Design the joint between a steel pushrod and the plastic horn of a control surface on a model aircraft.

The horn's blade is 2 mm thick with a reamed hole of 2.0 mm. The rod is 1.5 mm spring wire, runs parallel to the blade and has its centre 3.5 mm from the blade's face. It must be possible to slide the rod through, set the surface's neutral and lock it with a small hexagon key from the side away from the horn. After that the joint only swings, some 32° each way, thousands of times.

The servo can push with up to 27 N when it stalls at full throw. Play shows up directly as a loose surface, so keep it to a few hundredths. It must come off again for repair. Two per aircraft make 6,000 a year, flown outdoors in dry weather.

Everything here is round about one axis, so it is turned from brass bar in one set-up, then cross-drilled and tapped in a jig. Brass C360 cuts cleanly and runs well in plastic.

The stud is 1.95 mm, which leaves 0.05 mm in the horn. A groove for a 1.5 mm E-clip starts 2.2 mm from the shoulder and is 0.45 mm wide. The clip is 0.4 mm thick, so the blade has up to 0.25 mm of end play. The stud is 3.8 mm long.

The barrel is 5.5 mm across and 7.5 long. The rod's hole is 1.6 mm, with one mouth countersunk to 2.4 mm for threading the wire in. An M3 thread runs in from the free end and crosses that hole, so a set screw presses straight on the wire.

At a stall, 27 N acts about 3.5 mm from the shoulder: 95 N mm on a section modulus of 0.73 mm³ is 130 MPa, which half-hard brass bar bears. The weaker groove lies beyond the horn and holds only the clip.

The part in CadQuery (millimetres):

```python
"""Rod connector. Turns in the horn on its stud; a set screw clamps the rod in its cross hole."""

import math
import cadquery as cq

HORN_T = 2
BARREL_D, BARREL_L, BARREL_HOLE, BARREL_CHAMFER, STUD_L = 5.5, 7.5, 1.6, 0.3, 3.8  # rod connector
STUD_D = 1.95
BARREL_MOUTH = 2.4
BARREL_ROD, BARREL_TAP, BARREL_DRILL = 4, 5.2, 6  # from the barrel's free end
CLIP_GROOVE = 1.5
GROOVE_W = 0.45


def tan(angle):
    return math.tan(math.radians(angle))


GROOVE_Z = HORN_T + 0.2
BARREL_HOLE_Z = BARREL_ROD - BARREL_L - 0.05

r, stud, groove, c = BARREL_D / 2, STUD_D / 2, CLIP_GROOVE / 2, BARREL_CHAMFER
profile = [(0, -BARREL_L), (r - c, -BARREL_L), (r, c - BARREL_L), (r, 0), (stud, 0), (stud, GROOVE_Z), (groove, GROOVE_Z),
           (groove, GROOVE_Z + GROOVE_W), (stud, GROOVE_Z + GROOVE_W), (stud, STUD_L - c), (stud - c, STUD_L), (0, STUD_L)]
bore = [(0, 0), (1.5, 0), (1.5, BARREL_TAP), (1.25, BARREL_TAP), (1.25, BARREL_DRILL), (0, BARREL_DRILL + 1.25 / tan(70))]

screw_hole = (
    cq.Workplane("XZ", origin=(0, 0, -BARREL_L))
    .polyline(bore).close()
    .revolve(360, (0, 0), (0, 1))
)
rod_side = cq.Workplane(cq.Plane(origin=(-r, 0, BARREL_HOLE_Z), xDir=(0, 1, 0), normal=(-1, 0, 0)))
connector = (
    cq.Workplane("XZ")
    .polyline(profile).close()
    .revolve(360, (0, 0), (0, 1))
    .cut(screw_hole)
    .copyWorkplane(rod_side)
    .cskHole(BARREL_HOLE, BARREL_MOUTH, 90)
)

result = connector
```
